The two side rails of a short roller conveyor must stay parallel when cartons of 21 kg knock against them. Cross members under the rails do that, and one of them also carries the sensor that sees a carton arrive. y runs across from the conveyor's middle; the datum height is the rails' underside.

- Each rail's foot is flat below, from y = 303 to 355 mm (mirrored on the other side), and 5 mm thick, with a 9 mm hole for an M8 × 16 screw at y = ±314.
- Sensor with an M6 stud, 9 mm long, standing upright on top at y = -158.
- Nothing may stick out beyond the rails' outsides.
- Sideways knock: 300 N, at worst at a rail's top edge, 120 mm above the datum.
- Two to a conveyor, 400 a year, interchangeable.

A 300 N knock is next to nothing for a solid bar of 30 × 30 mm. It strikes up to 135 mm above the bar's middle and so bends it with 40.5 Nm; over a section modulus of 4500 mm³ that makes 9 MPa, where 6061-T6 bears some 240 MPa before it yields. The threads set the section. An M8 × 16 screw reaches 11 mm into the bar through the rail's foot, so I tap 18 mm deep. With the drill's run-out the hole is about 22 mm deep, and a 30 mm bar keeps it closed below.

I saw 6061-T6 square stock to 690 mm. The ends then lie 10 mm inside the rails' outsides, and each rail rests on 42 mm of flat bar, which helps to keep it upright.

An M6 thread, 12 mm deep, at y = -158 takes the sensor. Only one bar of the two needs it, but drilling both alike means one part to stock, and the fitter can't mix them up.

CAD program (OpenSCAD, mm):

```openscad
// Tie bar.

$fn = 96;

AXIS5_Y = -158;
RAIL_SCREW_Y = 314;
LEG = [80, 40];
LEG_Y = 325;
TIE_W = 30;
eps = 0.01;

// A blind tapped hole that goes down from z = 0.
module tapped(d, pitch, depth) {
    core = d - pitch;
    core_depth = depth + 2 * pitch;
    rotate_extrude()
        polygon([
            [0, eps],
            [d / 2, eps],
            [d / 2, -depth],
            [core / 2, -depth],
            [core / 2, -core_depth],
            [0, -core_depth - 0.18 * core]
        ]);
}

module tie_holes() {
    for (y = [-RAIL_SCREW_Y, RAIL_SCREW_Y])
        translate([0, y, 0])
            tapped(d = 8, pitch = 1.25, depth = 18);
    translate([0, AXIS5_Y, 0])
        tapped(d = 6, pitch = 1, depth = 12);
}

module tie() {
    length = 2 * LEG_Y + LEG[1];
    difference() {
        translate([-TIE_W / 2, -length / 2, -TIE_W])
            cube([TIE_W, length, TIE_W]);
        tie_holes();
    }
}

tie();
```
